- The spring of a fermenter's shaft seal needs a fixed stop on the turning shaft, which also sets the spring's working length.
- Datum: the headplate's top face. The seal's turning head is 22 mm across and must end exactly 16 mm below it.
- The shaft is 12 mm. It has a flat 0.5 mm deep and 10 mm long, centred 21 mm below the datum.
- Spring thrust: allow 50 N, downward.
- Turns at up to 1,000 rpm.
- It sits inside the vessel, in vapour and splashes, and is steamed at 121 °C.
- It must come off from below when the seal is changed, and go back to the same height.
- Quantity: 200 a year.

A plain ring with one set screw does this. I make it 22 mm across, like the seal's head, so the spring's end is backed over its whole face. At 13 mm high it reaches 3 mm below the shaft's flat, which leaves 2.25 mm of metal under an M4 thread that lies near the flat's lower end.

The bore is 12.03 mm, so the ring slides up the shaft by hand and still sits square. The wall is 5 mm, which gives the screw about five turns of thread behind its dog point and lets an M4 × 5 end inside the outside diameter, with nothing standing out to catch.

Tightened to 1 N m the screw presses with 1,000 / (0.2 × 4) = 1,250 N. At a friction of 0.15 that holds 190 N along the shaft, against 50 N of spring.

The screw also sets the ring's height. The flat is 10 mm long, so a point aimed at its middle could land about 3 mm too high or too low. I therefore take a screw with a dog point 2.5 mm across (ISO 4028) and let the dog stand on the flat's lower end, 26 mm below the datum. The thread's axis is half a dog higher, at 24.75 mm, and 8.75 mm under the ring's upper face, which so comes to 16 mm. At each fitting the ring is pushed up against the spring, the screw is run in until its dog just touches the flat, and the spring presses the ring down until the dog meets the flat's end. Then the screw is tightened.

It is turned and reamed from 316L bar for steam and culture, with a 0.5 mm chamfer on the lower edge.

The model, in CadQuery:

```python
"""Stop ring. z = 0 is its lower face, 29 mm below the headplate's top face; z points up."""

import cadquery as cq

EDGE = 0.5
SEAL_HEAD_D = 22
STOP_RING_H = 13
SHAFT_D = 12
SCREW_Z = 3 + 2.5 / 2  # the screw's 2.5 mm dog stands on the lower end of the shaft's flat, at z = 3

ring = (
    cq.Workplane("XY")
    .circle(SEAL_HEAD_D / 2)
    .extrude(STOP_RING_H)
    .faces("<Z")
    .edges()
    .chamfer(EDGE)
    .faces(">Z")
    .workplane()
    .hole(SHAFT_D + 0.03)
)

radial_hole = (
    cq.Workplane("YZ", origin=(0, 0, SCREW_Z))
    .circle(4 / 2)
    .extrude(SEAL_HEAD_D)
)

result = ring.cut(radial_hole)
```
